As the thumb of an artificial hand bends at its root, a link must curl its outer joint without a motor of its own. It runs from a fixed 2 mm steel pin to a second 2 mm steel pin in the thumb's end, 52.2 mm away, and passes straight through a slot 1.9 mm wide in the bone between; both pins turn in it by less than half a turn, with little care once the hand is closed. A push of 12 N on the thumb's tip pulls it with up to 55 N, and 300 are made a year.

The load is a pull along a straight, free line, so a flat bar with two eyes is enough. I cut it from 1.5 mm phosphor bronze sheet by laser, which leaves 0.2 mm on each side in the slot. Bronze also serves as the bearing on the steel pins, so the eyes need no bushes.

The eyes are reamed to 2.03 mm, at 52.2 mm centres, for a running fit. A 0.3 mm lead-in on one face helps the pins find them when the thumb is put together.

The bar is 3 mm wide and grows to 4.4 mm round each eye. The weakest section is across an eye: 55 N on about 3.5 mm² is 16 MPa. The pin presses the bronze with 55 / (2 × 1.2) = 23 MPa, which is modest for so slow a joint.

The part in build123d (millimetres):

```python
"""Thumb link."""

import math
from build123d import *

LINK_PIN = 2
RUN = 0.03
LEAD_IN = 0.3
LINK_T = 1.5
LINK_W = 3
EYE_R = 2.2
THUMB_PIVOT = (-25, 23)
THUMB_LEAN = 25
THUMB_L = 51
THUMB_LEVER_R = 5.6
THUMB_ANCHOR_ANGLE = 240
THUMB_LEVER_ANGLE = 70


def polar(r, angle, centre=(0, 0)):
    """A point (y, z) of a digit's side view, at an angle from +z toward +y."""
    return (centre[0] + r * math.sin(math.radians(angle)), centre[1] + r * math.cos(math.radians(angle)))


THUMB_JOINT = polar(THUMB_L, -THUMB_LEAN, THUMB_PIVOT)
THUMB_ANCHOR, THUMB_LEVER = polar(THUMB_LEVER_R, THUMB_ANCHOR_ANGLE, THUMB_PIVOT), polar(THUMB_LEVER_R, THUMB_LEVER_ANGLE, THUMB_JOINT)


def eye(x, pin):
    """Cuts a link's reamed hole for that pin, with a lead-in."""
    with Locations((x, 0, LINK_T)):
        CounterSinkHole((pin + RUN) / 2, (pin + RUN) / 2 + LEAD_IN, LINK_T, 90)


def link_plan(length, anchor_eye, bow):
    """A flat link along x, round at each end; bow bends it to an S that passes both pivots."""
    spine = [(0, 0), (5, -bow), (length - 5, bow), (length, 0)] if bow else [(0, 0), (length, 0)]
    with BuildSketch(mode=Mode.PRIVATE) as view:
        Polygon(*[(x, y - LINK_W / 2) for x, y in spine], *[(x, y + LINK_W / 2) for x, y in spine[::-1]], align=None)
        Circle(anchor_eye)
        with Locations(spine[-1]):
            Circle(EYE_R)
    return view.sketch


length = math.dist(THUMB_ANCHOR, THUMB_LEVER)
anchor_pin = LINK_PIN
anchor_eye = EYE_R
bow = 0.0

with BuildPart() as bar:
    extrude(link_plan(length, anchor_eye, bow), LINK_T)
    eye(0, anchor_pin)
    eye(length, LINK_PIN)

result = bar.part
```
